- Front wall of a narrow chute that leads foil, 78 mm wide, from a roll down to a cutter.
- Datum: front edge of the rear wall's foot, on its upper face; y back, z up.
- Rear wall's inner face: 18 mm back, 24 mm radius up to vertical, 158 straight, 24 mm radius through 8° forward, 232 straight, then a round lip of 10.8 mm radius that turns back through 98°.
- The film needs a 2 mm gap, kept by 6 mm round spacers on M3 screws at x = ±43. Their heights are z = 49 and 166, and 169 mm up the leaning part.
- At z = 70 a roller, 24 mm diameter and 50 long, reaches through from the front; its axis is at y = 29.
- A sensor looks through at x = 0, z = 160.
- Users thread foil in at the top, through a hatch in a panel whose underside is at z = 427.5; the hatch's front edge is at y = 2.
- Side plates at x = ±51. Load: film drag of a few newtons.
- 300 a year.

The rear wall gives the course, and I follow it 2 mm inside. That makes both rolled bends 22 mm radius on the film's side. The sheet is 0.8 mm stainless 304, laser-cut, rolled and, for the flare at the top, folded; it needs no coat that the foil could wear off. Sheet this thin is limp, but six screws hold it to its spacers.

It is 96 wide. The spacers' inner edges then stand 1 mm outside the foil, and the screw holes keep 3.3 mm of metal to the edge.

The roller reaches through a window of 56 × 18 mm. That gives 3 mm at each end, and more than 2 mm above and below where the roller crosses the sheet. A 9 mm hole serves the sensor.

At the top, the last 12 mm flare 30° away from the rear wall. With the rear wall's round lip, this opens the mouth from 2 to about 11 mm, so a user can find it with a limp end of foil, and it stays just under the panel.

The part in CadQuery (millimetres):

```python
"""Front guide."""

import math

import cadquery as cq

THICK = 10
CLEAR = {3: 3.4, 4: 4.5, 5: 5.5}
DEPTH = 400
FILM_Z = 105
NIP_Y = 241
NIP_Z = 175
ROLLER_L = 50
GUIDE_T, GUIDE_W, GUIDE_GAP, GUIDE_R, GUIDE_LIP, GUIDE_SCREW_X = 0.8, 96, 2, 24, 18, (-43, 43)
GUIDE_RISE, GUIDE_LEAN, GUIDE_RUN = 158, 8, 232  # the chute leans past the roll, up to the hatch, where the film runs in over a round lip
GUIDE_START = NIP_Y + GUIDE_GAP / 2 - GUIDE_R - GUIDE_LIP
FRONT_GUIDE = [GUIDE_LIP, (GUIDE_R - GUIDE_GAP, 90), GUIDE_RISE, (GUIDE_R - GUIDE_GAP, GUIDE_LEAN), GUIDE_RUN, (2 * GUIDE_T, 30), 12]
BAR_Z = (148, 265)
BAR_UP = 163
BAR_TAP = 6
BARS = [*[cq.Location((0, NIP_Y, z)) for z in BAR_Z],  # places on the film's line
        cq.Location((0, NIP_Y + GUIDE_GAP / 2 - GUIDE_R, FILM_Z + GUIDE_R + GUIDE_RISE))
        * cq.Location((0, 0, 0), (1, 0, 0), GUIDE_LEAN)
        * cq.Location((0, GUIDE_R - GUIDE_GAP / 2, BAR_UP))]


def shift(point, heading, distance):
    """The point moved by a distance along a heading in degrees."""
    angle = math.radians(heading)
    return point[0] + distance * math.cos(angle), point[1] + distance * math.sin(angle)


def course(start, heading, steps, off=0):
    """Points of each piece in a line of straights (length) and bends (radius, degrees to the left), off to its left."""
    point, pieces = shift(start, heading + 90, off), []
    for step in steps:
        if isinstance(step, tuple):
            radius, turn = step
            centre = shift(point, heading + 90, radius - off)
            pieces.append([point, *[shift(centre, heading + turn * k / 2 - 90, radius - off) for k in (1, 2)]])
            heading += turn
        else:
            pieces.append([point, shift(point, heading, step)])
        point = pieces[-1][-1]
    return pieces


def strip(start, heading, steps, t, width):
    """Bent sheet, centred on x; seen from the right, its metal lies left of the course."""
    a, b = course(start, heading, steps), course(start, heading, steps, t)
    back = [piece[::-1] for piece in reversed(b)]
    side = cq.Workplane("YZ").moveTo(*a[0][0])
    for piece in [*a, [a[-1][-1], b[-1][-1]], *back]:
        if len(piece) == 3:
            side = side.threePointArc(piece[1], piece[2])
        else:
            side = side.lineTo(*piece[1])
    return side.close().extrude(width / 2, both=True)


sheet = strip((0, GUIDE_GAP), 0, FRONT_GUIDE, GUIDE_T, GUIDE_W)

# the roller reaches through
window = (
    cq.Workplane("XZ")
    .center(0, NIP_Z - FILM_Z)
    .rect(ROLLER_L + 6, 18)
    .extrude(-DEPTH)
    .edges("|Y")
    .fillet(2)
)
# the film sensor looks through
sensor = cq.Workplane("XZ").center(0, BAR_Z[1] - FILM_Z).circle(4.5).extrude(-DEPTH)
sheet = sheet.cut(window).cut(sensor)

for bar in BARS:
    for x in GUIDE_SCREW_X:
        bore = (
            cq.Workplane("XZ", origin=(x, GUIDE_GAP / 2, BAR_TAP))
            .circle(CLEAR[3] / 2)
            .extrude(THICK / 2, both=True)
        )
        place = cq.Location((0, -GUIDE_START, -FILM_Z)) * bar
        sheet = sheet.cut(cq.Workplane(obj=bore.val().moved(place)))

result = sheet
```
